Design the seal between an electrical box and its lid, for a machine that works under dripping condensation. The box is folded sheet: its rim is a bare 1.5 mm edge, 153.4 × 244.4 outside, with square corners. The lid is a shallow tray, 154 × 245 inside, with a 1.5 mm radius inside its bends, and with its screws in, its inner face stands 3.3 mm off the rim. There are only two screws, through the lid's skirt at the middle of the long sides, so the seal must not push hard or the lid's ends will lift. Switch nuts on the lid leave a margin of 9 mm free inside the skirt. The lid comes off for service and the seal should stay with it. 40 a year.

Low force rules out solid rubber, so this is a soft foam frame. The foam must be closed-cell, such as soft EPDM foam: open cells would soak up the drips and let them into the box. It is 5 mm thick and is pressed to 3.3, a squeeze of 1.7 mm or 34 %. That is enough to take up an uneven folded rim, while only the 1.5 mm edge presses in, so the lid is not pushed off at its ends.

Outside it is 153.4 × 244.4, the same as the rim, which drops into the lid with 0.3 mm all round. The skirt then centres it while the glue sets. The frame's outer edge lies on the radius of the lid's bend, which lifts it by up to 0.6 mm. The outer side of the rim thus presses the foam to 2.7 mm, or 46 %, which soft foam bears. Over the rim's whole width the lift is only 0.15 mm on average, so the force hardly grows.

The frame is 7 mm wide. The rim needs far less, but the width gives the glue a proper area on the lid and keeps a thin foam ring from twisting when it is laid in. It stays inside the 9 mm margin. The inner corners have a 3 mm radius so that they do not tear.

It is cut in one piece by laser, without joints that could leak. For 40 a year a cutting die would not pay.

The model, in build123d:

```python
"""Lid gasket."""

from build123d import *

SHEET = 1.52
BOX_W = 157
BOX_H = 248
LID_PLAY = 0.3
GASKET_T = 5
GASKET_W = 7
CASE_W, CASE_H = BOX_W - 2 * (SHEET + LID_PLAY), BOX_H - 2 * (SHEET + LID_PLAY)
CUT = Mode.SUBTRACT

with BuildPart() as gasket:
    with BuildSketch():
        RectangleRounded(CASE_W, CASE_H, 1)
        RectangleRounded(CASE_W - 2 * GASKET_W, CASE_H - 2 * GASKET_W, 3, mode=CUT)
    extrude(amount=GASKET_T)

result = gasket.part
```
